A robot arm needs the link between its shoulder and elbow joints, whose axes lie 418 mm apart. Distances run along the link from the shoulder axis.

1. Shoulder end: the joint's collar ends at 72 mm. It is bored 100 mm H7, 13 mm deep, 118 mm outside with the 1.2 mm band over its screws.
2. Elbow end: the collar ends at 356 mm, bored 84 mm H7, 13 mm deep, 97 mm outside with the same band.
3. Each collar has twelve radial M4 screws, 5.5 mm in from its end, and a 3.1 mm keyway for a 3 mm dowel, midway between two screws and 4.3 mm long from that end. The two keyways lie on opposite sides of the link.
4. A 4.4 mm harness with a 17 × 5.2 mm plug runs through.
5. The folded forearm passes 77 mm from the link's axis.
6. Peak bending is 204 N m, and twist about 60 N m.
7. It is touched by people and splashed with coolant.
8. 1,000 are needed a year.

The link joins a 118 mm collar to a 97 mm one and must be hollow. Behind the shoulder spigot the inside widens to 104 mm, while the mouth is only 85 mm, so no solid core could be drawn out. I cast it in A356 round one sand core, age it, and turn both ends.

The skin narrows to 80 mm at the waist, with a 3.5 mm wall. A shallow groove there leaves 2.7 mm. The section modulus is then about 11,700 mm³, and 204 N m gives 17 MPa, low for this alloy. Twist adds under 3 MPa of shear.

Toward the ends the wall thickens into spigots 10.5 mm long, with 7 to 7.5 mm of wall for the M4 threads. They are turned 0.01 mm under the collar size, to h6, so the radial screws can draw the fit tight. A hole in each spigot holds the dowel.

A low ridge runs along the skin. Its flanks meet at 90°, too sharp an edge where people touch the arm, so I round it to 0.5 mm, which leaves the ridge 0.6 mm high.

The spigots have up to 0.07 mm of play in their collars, and the keyways stay open beside their dowels, so coolant could creep in there. When the joints are fitted, a 1 mm bead of non-setting flange sealant therefore goes round each shoulder, and more of it fills the keyway. The collar is pushed home until metal meets metal, and the surplus is wiped off before the band slides over the screws. The sealant lets the joint be drawn off again, but then the faces must be cleaned and a new bead laid.

The model, in build123d:

```python
"""Upper arm."""

import functools
import math
from types import SimpleNamespace
from build123d import *

RATIO, EFFICIENCY = 101, 0.75  # flexspline held, circular spline driven
SPIGOT_PLAY = 0.01  # flange sealant on the shoulders keeps coolant out of the fit
LEAD_IN = 0.5
DOWEL_D = 3
DOWEL_SEAT = 2.98
KEY_BACK = 2.5
KEY_HOLE = 4
UPPER_ARM_KEYS = (-90, -90)
BAND_T = 1.2
PILOT = 2  # depth of the pilots in the stack
MOTOR_FLANGE = 3
PLATE_LIP = 1.2
BACK_LIP = 3
MAGNET_OVER = 2
WINDING_ROOM = 1.5
MIDDLE_POST = 10
BOARD_T = 1.6
STAR_T = 1.5
SLIP_WASHER_T = 0.8
LINING_T = 0.5
SOLENOID_L = 10
SOLENOID_AXIS = 7.5
SOLENOID_SUNK = 4
GUIDE_L = 4
ENCODER_T = 1.5
ENCODER_HUB = 4
READER_H = 1
READER_GAP = 0.5
RIB_ROOM = 0.5
FET_H = 1
PAD_SQUEEZED = 0.8
BIG_FET = SimpleNamespace(part="CSD19532Q5B", milliohms=4.9, l=6, w=5, row=6.2, aside=5.7, grams=0.1)
LITTLE_FET = SimpleNamespace(part="CSD19537Q3", milliohms=14.5, l=3.3, w=3.3, row=5.5, aside=4.2, grams=0.04)
LINK_WALL = 3.5
LINK_LINE, CUFF_LINE = (1.5, 0.8), 3.5  # width and depth of the lines round the waist and near both ends
RIDGE_AT, RIDGE_H, RIDGE_ROUND = 120, 0.8, 0.5  # along the upper arm; the rounding takes 0.2 off its height
LINK_CUFF, LINK_TAPER = 3, 24  # the thick end runs on, and then tapers into the wall
UPPER_ARM_ROWS = ([(59, 72), (55.5, 98), (51, 125), (46, 153), (42, 181), (40, 214)], [(40, 214), (42, 265), (44.5, 293), (47, 325), (48.5, 356)])
CAN_PAIR, STOP_PAIR = (1.4, "green plastic"), (1.4, "yellow plastic")  # twisted, each of two 0.08 mm2 cores
ARM_BUS = SimpleNamespace(d=4.4, bend=9, cores=[(2.1, "red plastic"), CAN_PAIR, (2.1, "black plastic"), STOP_PAIR])
WRIST_BUS = SimpleNamespace(d=3.4, bend=6, cores=[(1.3, "red plastic"), CAN_PAIR, (1.3, "black plastic"), STOP_PAIR])
ARM_PHASES = SimpleNamespace(d=4.6, bend=8.5, cores=[(2.1, "orange plastic")] * 3)


class Size(SimpleNamespace):
    """One size of joint. Its z runs from the output to the cap and is 0 on the axis of the branch, which points along x."""

    def worked_out(self):
        """The same size, with all that follows from its given sizes."""
        # The reducer is sold as gear_nm at 2000 rpm, and may carry "mean" all day; the joint's rating is that or the motor's, whichever is less.
        self.rated = min(self.mean, math.floor(self.motor_nm * RATIO * EFFICIENCY))
        self.band_w = self.branch - self.bend
        self.band_r = self.r - BAND_T
        self.spigot_l = self.band_w - LEAD_IN
        self.z_face = -self.end - self.gap  # the next limb's collar bears here
        self.z_out = -self.end - PILOT  # circular spline on the output flange
        self.z_web = self.z_out - self.web
        self.z_rollers = self.z_out + self.spline_w
        self.z_case = self.z_rollers + 1
        self.z_brim = self.z_case + self.rollers_w
        self.z_plate = self.z_brim + self.plate_t
        self.z_motor = self.z_plate + self.plate_t
        self.z_seat = self.z_motor + MOTOR_FLANGE
        self.z_nose = self.z_out + 1  # front end of the rotor shaft
        self.z_clip = self.z_nose + self.clip.edge
        self.z_cam = self.z_clip + self.clip.t + 0.1
        self.z_wave = self.z_plate + 1  # nested wave washers, stronger than the wave generator's thrust
        self.z_front = self.z_wave + self.wave.high + (self.wave.count - 1) * self.wave.t  # front bearing
        self.z_seal = self.z_wave - PLATE_LIP
        self.z_stack = self.z_wave + self.ball_w + WINDING_ROOM + self.winding
        self.z_magnets = self.z_stack + self.stack + MAGNET_OVER
        self.z_wall = self.z_stack + self.stack + self.winding + WINDING_ROOM
        self.z_back = self.z_wall + self.back_t
        self.z_lip = self.z_back - BACK_LIP
        self.z_rear = self.z_lip - self.ball_w  # rear bearing; it locates the rotor, and so keeps the encoder's gap
        self.z_pocket = self.z_back - SOLENOID_SUNK
        self.z_star = self.z_pocket + SOLENOID_AXIS - STAR_T / 2
        self.z_slip = self.z_star - LINING_T - SLIP_WASHER_T
        self.z_disc = self.z_star + STAR_T + LINING_T + SLIP_WASHER_T
        self.z_lock = self.z_disc + self.disc.high + self.clip.t  # back of the brake's circlip
        self.z_board = self.z_back + self.rib_h
        self.z_sink = self.z_board - FET_H - PAD_SQUEEZED
        self.z_tail = self.z_board - READER_H - READER_GAP - ENCODER_T
        self.z_parts = self.z_board + BOARD_T
        self.z_ring = self.z_parts + READER_H + READER_GAP
        self.z_tube = self.z_ring + ENCODER_T + ENCODER_HUB
        self.z_bracket = self.z_parts + MIDDLE_POST
        self.rib_in, self.rib_out = self.star_r + RIB_ROOM, self.pilot_r - 1
        self.solenoid_r = self.rib_in + GUIDE_L + SOLENOID_L / 2
        # The brakes of the large and medium joints slip at 189 and 98 N m: over what gravity asks (114 and 55), and under the reducer's peak.
        self.lining = (self.shaft_r + 0.25, self.disc.od / 2)
        return self


ARM_GROMMET = SimpleNamespace(name="Arm grommet", hole=7, free=4, loom=ARM_BUS, od=11, lip=1.5, grams=0.4)
WRIST_GROMMET = SimpleNamespace(name="Wrist grommet", hole=5, free=3, loom=WRIST_BUS, od=8, lip=1.5, grams=0.2)
SHAFT_25 = dict(  # what sits on the rotor shaft of the large and medium joints
    kit="Arm", shaft_r=12.5, shoulder_r=14.2, flats=23, cam_flats=23, bush_r=9.5, bush_l=15, tube_r=7.5, tube_wall=1.5, tube_seal_r=10.5,
    ball="6805", ball_r=18.5, ball_w=7, ball_split=14.5, lip_r=16.5, seal_r=20, back_t=11,
    wave=SimpleNamespace(od=36.6, bore=31, t=0.4, high=1.8, newtons=60, count=3),
    clip=SimpleNamespace(t=1.2, lug=4.4, back=3, hole=2, wide=4, groove=23.9, gap=4.2, edge=1.7),
    star_r=21, star_teeth=4, tooth_w=4, rib_h=13, disc=SimpleNamespace(od=35, bore=25.4, high=0.7),
    phases=ARM_PHASES, window=SimpleNamespace(l=17, w=8, aside=1), bus_plug="Power", motor_plug="Phase", bus_amps=16, amps_on=4, riser_grommet=ARM_GROMMET, cooled=True)
LARGE = Size(
    name="Large", r=59, end=61, gap=7, bend=61, branch=72,
    seam=(41.5, 22), crease=(58.5, 49.5, 17), ledge=(55.5, 62.5, 8), top=(46, 73.5, 6), crown=(40, 7), cap_pcr=51, cap_screws={45: 10, 135: 25, 225: 25, 315: 10},
    wall=4.5, collar_r=50, spigot_bore_r=42.5, radial=(12, 4, 14), web=8, pilot_r=47, seat_h=12, shelf=48,  # screws: count, M, length
    case_r=55, case_pcr=51, case=(12, 4, 40), spline_r=42.5, out_pcr=38.5, out=(12, 4, 25),
    gear=25, teeth_r=31.75, spline_w=10, rollers_r=45, rollers_w=20, plate_t=3, brim_r=40, cam_w=7,
    stator_r=42.5, stack=23, winding=5.5, rim=2.2, gap_r=31.5, drum_r=25.5, drum_holes=(8, 19.5, 8), lead_r=36, knob_l=17,
    board_r=47.5, post_r=42, plug_r=33, riser_r=47.5, bridge_r=34, fet=BIG_FET, link_capacitors=10, grommet=ARM_GROMMET,
    disc_t=0.5, disc_free=1.25, disc_newtons=155, gear_nm=87, mean=140, peak=204, motor_nm=2.4, wound="delta, 18 A, 2750 rpm", motor_amps=14,
    grams=dict(outer=430, inner=420, spline=180, flex=140, cam=140, stack=291, windings=170, magnets=191), **SHAFT_25).worked_out()
MEDIUM = Size(
    name="Medium", r=48.5, end=52, gap=7, bend=51, branch=62,
    seam=(34, 23), crease=(48, 41.5, 18), ledge=(45, 53, 9), top=(37, 63, 6), crown=(32, 6), cap_pcr=42, cap_screws={45: 8, 135: 20, 225: 20, 315: 8},
    wall=4, collar_r=42, spigot_bore_r=35, radial=(12, 4, 12), web=8, pilot_r=38.8, seat_h=10, shelf=39,
    case_r=45, case_pcr=42, case=(12, 3, 35), spline_r=35, out_pcr=31, out=(12, 3, 20),
    gear=20, teeth_r=25.4, spline_w=8, rollers_r=36.5, rollers_w=17, plate_t=3, brim_r=32, cam_w=6,
    stator_r=35, stack=13, winding=5, rim=2, gap_r=25.5, drum_r=20, drum_holes=None, lead_r=29, knob_l=7,
    board_r=39.5, post_r=33.5, plug_r=30, riser_r=37.5, bridge_r=29.5, fet=LITTLE_FET, link_capacitors=6, grommet=WRIST_GROMMET,
    disc_t=0.4, disc_free=1.1, disc_newtons=80, gear_nm=52, mean=64, peak=107, motor_nm=0.95, wound="star, 9.1 A, 3500 rpm", motor_amps=8,
    grams=dict(outer=270, inner=250, spline=110, flex=100, cam=80, stack=116, windings=116, magnets=87), **SHAFT_25).worked_out()
DOWN = (Align.CENTER, Align.CENTER, Align.MAX)


def chamfered(corners):
    """The points of an outline whose corners are (radius, z) or (radius, z, chamfer)."""
    points = []
    for k, (r, z, *cut) in enumerate(corners):
        for other in (corners[k - 1], corners[(k + 1) % len(corners)]) if cut else ():
            share = cut[0] / math.dist((r, z), other[:2])
            points.append((r + (other[0] - r) * share, z + (other[1] - z) * share))
        if not cut:
            points.append((r, z))
    return points


def half_section(corners):
    """The sketch of a round piece."""
    with BuildSketch(Plane.XZ) as section:
        with BuildLine():
            Polyline(chamfered(corners), close=True)
        make_face()
    return section.sketch


def ring_section(inner, outer, low, high, *cut):
    return half_section([(inner, low, *cut), (outer, low, *cut), (outer, high, *cut), (inner, high, *cut)])


def polar(radius, angle, z=0):
    return Vector(radius * math.cos(math.radians(angle)), radius * math.sin(math.radians(angle)), z)


def outward(radius, angle, z):
    """A place on a round face, its z pointing away from the axis."""
    return Plane(polar(radius, angle, z), x_dir=(0, 0, 1), z_dir=polar(1, angle)).location


def radial_places(j, collar, radius):
    """The radial screws of a collar, whose frame lies on its end face with z pointing out."""
    return [collar * outward(radius, (k + 0.5) * 360 / j.radial[0], -j.band_w / 2) for k in range(j.radial[0])]


def key_place(j, collar):
    return collar * outward(j.collar_r, 0, -KEY_BACK)


@functools.cache
def short_dowel_hole(d):
    with BuildPart(mode=Mode.PRIVATE) as hole:
        revolve(half_section([(0, 0), (d / 2, 0), (d / 2, -KEY_HOLE), (0, -KEY_HOLE - 0.3 * DOWEL_D)]), Axis.Z)
    return hole.part


def key_hole(j, collar):
    return key_place(j, collar) * short_dowel_hole(DOWEL_SEAT)


def spigot_wall(j):
    return j.collar_r - j.spigot_bore_r + 0.5


def link_collars(rows, keys):
    """Where the collars of a link's two neighbours lie on it."""
    return Pos(0, 0, rows[0][0][1]) * Rot(0, 0, keys[0]), Pos(0, 0, rows[1][-1][1]) * Rot(180, 0, 0) * Rot(0, 0, keys[1])


def link_spigots(rows, near, far):
    """The corners of a link's two ends, each from the skin round the spigot into the bore."""
    ends = []
    for j, face, side in ((near, rows[0][0][1], -1), (far, rows[1][-1][1], 1)):
        spigot, tip = j.collar_r - SPIGOT_PLAY / 2, face + side * j.spigot_l
        ends.append([(j.r, face), (spigot, face), (spigot, tip - side * LEAD_IN), (spigot - LEAD_IN, tip), (j.spigot_bore_r, tip), (j.spigot_bore_r, face - side * LINK_CUFF)])
    return ends


def link_inside(rows):
    """The cored wall between the two thick ends."""
    skin = [*rows[0], *rows[1][1:]]
    ends = []
    for (r0, z0), (r1, z1) in (skin[:2], skin[:-3:-1]):
        share = LINK_TAPER / abs(z1 - z0)
        ends.append((r0 + (r1 - r0) * share, z0 + (z1 - z0) * share))
    middle = [(r, z) for r, z in skin if ends[0][1] + 10 < z < ends[1][1] - 10]
    return [(r - LINK_WALL, z) for r, z in (ends[0], *middle, ends[1])]


def link_skin(rows):
    with BuildPart(mode=Mode.PRIVATE) as skin:
        with BuildSketch(Plane.XZ):
            with BuildLine():
                for half in rows:
                    Spline(half)
                Polyline(rows[0][0], (0, rows[0][0][1]), (0, rows[1][-1][1]), rows[1][-1])
            make_face()
        revolve(axis=Axis.Z)
    return skin.part


def link_room(rows, near, far):
    (low, high), inside = link_spigots(rows, near, far), link_inside(rows)
    with BuildPart(mode=Mode.PRIVATE) as room:
        with BuildSketch(Plane.XZ):
            with BuildLine():
                Spline(inside)
                Polyline(inside[0], low[-1], low[-2], (0, low[-2][1]), (0, high[-2][1]), high[-2], high[-1], inside[-1])
            make_face()
        revolve(axis=Axis.Z)
    return room.part


def link_lines(rows):
    """Radius and place of the lines round a link: near end, waist, far end."""
    cuffs = []
    for (r0, z0), (r1, z1) in (rows[0][:2], rows[1][:-3:-1]):
        share = CUFF_LINE / abs(z1 - z0)
        cuffs.append((round(r0 + (r1 - r0) * share, 1), z0 + (z1 - z0) * share))
    return cuffs[0], rows[1][0], cuffs[1]


def link_ridge(rows):
    """A low ridge with a rounded edge that follows the skin from end to end."""
    with BuildPart(mode=Mode.PRIVATE) as ridge:
        for half in rows:
            for r, z in half:
                with BuildSketch(Plane(polar(r, RIDGE_AT, z), x_dir=polar(1, RIDGE_AT))) as section:
                    Polygon((RIDGE_H, 0), (-RIDGE_H, 2 * RIDGE_H), (-RIDGE_H, -2 * RIDGE_H), align=None)
                    fillet(section.vertices().sort_by(Axis.X)[-1], RIDGE_ROUND)
            loft()
    return ridge.part


rows = UPPER_ARM_ROWS
near = LARGE
far = MEDIUM
keys = UPPER_ARM_KEYS
ridged = True

wide, deep = LINK_LINE
with BuildPart() as link:
    add(link_skin(rows))
    if ridged:
        add(link_ridge(rows))
    for spigot in link_spigots(rows, near, far):
        revolve(half_section(spigot[1:]), Axis.Z)
    add(link_room(rows, near, far), mode=Mode.SUBTRACT)
    for r, z in link_lines(rows):
        revolve(ring_section(r - deep, r + 2, z - wide / 2, z + wide / 2), Axis.Z, mode=Mode.SUBTRACT)
    for j, collar in zip((near, far), link_collars(rows, keys)):
        add(key_hole(j, collar), mode=Mode.SUBTRACT)
        with Locations(radial_places(j, collar, j.collar_r)):
            Cylinder(j.radial[1] / 2, spigot_wall(j), align=DOWN, mode=Mode.SUBTRACT)

result = link.part
```
